- Half of a pool table's long rail, which backs a cushion and gets sat on.
- Datum: bed surface, below the cushion's nose, midway between the table's middle and the end cushion's nose; x along the rail, y outward.
- Cushion assembly: flat back at y = 51, top 43 mm above the bed; four 10 mm dowels at x = ±185 and ±440, 15 mm above the bed, stand 30 mm out of its back.
- Three round sights, 19.8 mm across and 2 mm thick, lie flush in the top at x = 0 and ±279.5, y = 107.
- Joins a grooved corner block at x = -532 (groove 10.5 deep, 15.2 high, at mid-height; M8 draw bolt at y = 116) and a second rail with the same groove at x = 559 (10 mm dowel, 50 mm long, at y = 140 and mid-height, centred on x = 559).
- M10 bolts come up through the slate at x = 0 and ±370, y = 64. The slate ends at y = 88.5, with its top edge rounded to 4 mm.
- An apron hangs below, outer face at y = 153, on M8 bolts at x = -291 and 359, y = 128.
- Pocket liners centred at (-585, 26) and (559, 57): radius 56.5 at the top, leaning out to 70 at 22 mm down.
- 1,000 N on the outer edge.
- 600 a year; grey farmhouse look.

A sitter at the outer edge levers the rail over the slate's edge, so its hold on the bolts matters most. The rail is pine, 112 mm wide, and its edge lies 78.5 mm outside the slate's rounded edge. The bolts are 20.5 mm inside it, so they feel up to 3.8 kN.

Threads in pine would be a poor match for that. Three slots, 80 x 10.5 mm and 26 mm deep, are routed into the inner face for steel nut plates. The bolt holes stop 4 mm below the top, so nothing shows.

Tongues 15 mm thick and 10 mm long line up both joints. At the corner end a slot underneath, 105 x 40 mm, gives room for the draw bolt and its key; 11 mm of wood covers it. The other end has a 10 mm dowel hole.

The board is planed and routed, with undercuts for both liners. It is then stained and varnished, except where it is glued.

CAD program (CadQuery, mm):

```python
"""Left rail."""

from math import radians, tan
import cadquery as cq

EASE = 2  # radius of the eased edges
HALF = 559  # half the playing width, and half of each rail's span
CUSHION_W, RAIL_W, RAIL_T, BLOCK_W = 51, 112, 43, 190
OUTER = CUSHION_W + RAIL_W
TONGUE_L, TONGUE_T = 10, 15
SIGHT_D, SIGHT_T = 20, 2
SIGHTS = [(i * HALF / 2, CUSHION_W + RAIL_W / 2) for i in (-1, 0, 1)]
RAIL_BOLTS, RAIL_BOLT_HOLE = [(i * 370, 64) for i in (-1, 0, 1)], (11, 39)  # the bolt's tip stays clear when its domed washer and the cloth are squeezed flat
NUT_PLATE_Z = 22
NUT_SLOT, NUT_SLOT_R = (80, 26, 10.5), 4  # cut from the rail's inner face, and shut by the sub-rail
DRAW_Y = 116
DRAW_IN = 30
DRAW_HOLE_D = 8.5
DRAW_SLOT, DRAW_SLOT_R = (105, 40, 32), 8
DOWEL_D, DOWEL_L, DOWEL_Y = 10, 50, 140
SUBRAIL_DOWELS_X, SUBRAIL_DOWEL_Z, SUBRAIL_DOWEL_IN = (-440, -185, 185, 440), 15, 20
POCKET_R, CORNER_OFFSET, SIDE_OFFSET = 56.5, 26, 57  # the cut in the wood, and its centre beyond the noses
HOOD_LEAN, HOOD_LAND, HOOD_R = 35, 3, 70  # wood and liner lean over the ball all round and turn it down
HOOD_H = HOOD_LAND + (HOOD_R - POCKET_R) / tan(radians(HOOD_LEAN))
TAIL_DEPTH = 95
APRON_T = 50
APRON_INSET = 10
APRON_FACE = OUTER - APRON_INSET
APRON_BOLTS = (-850, -200)  # along the table, from its middle
M8_PILOT = (11, 26)

POCKETS = [(-HALF - CORNER_OFFSET, CORNER_OFFSET), (HALF, SIDE_OFFSET)]
APRON_SPOTS = [(x + HALF, APRON_FACE - APRON_T / 2) for x in APRON_BOLTS]


def hood():
    """A pocket's undercut in the wood; z = 0 is the top of the rails."""
    return (
        cq.Workplane("XZ")
        .polyline([
            (0, -TAIL_DEPTH),
            (HOOD_R, -TAIL_DEPTH),
            (HOOD_R, -HOOD_H),
            (POCKET_R, -HOOD_LAND),
            (POCKET_R, 0),
            (0, 0),
        ])
        .close()
        .revolve(360, (0, 0, 0), (0, 1, 0))
    )


left, right = -(HALF + OUTER - BLOCK_W), HALF

board = (
    cq.Workplane("XY")
    .box(right - left, RAIL_W, RAIL_T, centered=False)
    .translate((left, CUSHION_W, 0))
    .edges("|X and >Y")
    .fillet(EASE)
)

# tongues at both ends
tongues = (
    cq.Workplane("XY")
    .box(right - left + 2 * TONGUE_L, RAIL_W, TONGUE_T, centered=False)
    .translate((left - TONGUE_L, CUSHION_W, (RAIL_T - TONGUE_T) / 2))
)
board = board.union(tongues)

# draw bolt at the corner end
draw_slot = (
    cq.Workplane("XY")
    .box(*DRAW_SLOT, centered=(True, True, False))
    .edges("|Z")
    .fillet(DRAW_SLOT_R)
    .translate((left + DRAW_IN + DRAW_SLOT[0] / 2, DRAW_Y, 0))
)
draw_hole = (
    cq.Workplane("YZ", origin=(left - TONGUE_L, DRAW_Y, RAIL_T / 2))
    .circle(DRAW_HOLE_D / 2)
    .extrude(TONGUE_L + DRAW_IN)
)
board = board.cut(draw_slot).cut(draw_hole)

# dowel at the side pocket's end
dowel_hole = (
    cq.Workplane("YZ", origin=(right, DOWEL_Y, RAIL_T / 2))
    .circle(DOWEL_D / 2)
    .extrude(DOWEL_L / 2 + 1, both=True)
)
board = board.cut(dowel_hole)

for x, y in POCKETS:
    board = board.cut(hood().translate((x, y, RAIL_T)))

nut_slot = (
    cq.Workplane("XY")
    .box(*NUT_SLOT, centered=(True, False, False))
    .edges("|Y")
    .fillet(NUT_SLOT_R)
)
for x, _ in RAIL_BOLTS:
    board = board.cut(nut_slot.translate((x, CUSHION_W, NUT_PLATE_Z)))

subrail_dowels = (
    cq.Workplane("XZ", origin=(0, CUSHION_W, 0))
    .pushPoints([(x, SUBRAIL_DOWEL_Z) for x in SUBRAIL_DOWELS_X])
    .circle(DOWEL_D / 2)
    .extrude(-(DOWEL_L - SUBRAIL_DOWEL_IN + 1))
)
sights = (
    cq.Workplane("XY", origin=(0, 0, RAIL_T))
    .pushPoints(SIGHTS)
    .circle(SIGHT_D / 2)
    .extrude(-SIGHT_T)
)
rail_bolts = (
    cq.Workplane("XY")
    .pushPoints(RAIL_BOLTS)
    .circle(RAIL_BOLT_HOLE[0] / 2)
    .extrude(RAIL_BOLT_HOLE[1])
)
apron_bolts = (
    cq.Workplane("XY")
    .pushPoints(APRON_SPOTS)
    .circle(M8_PILOT[0] / 2)
    .extrude(M8_PILOT[1])
)
board = board.cut(subrail_dowels).cut(sights).cut(rail_bolts).cut(apron_bolts)

result = board
```
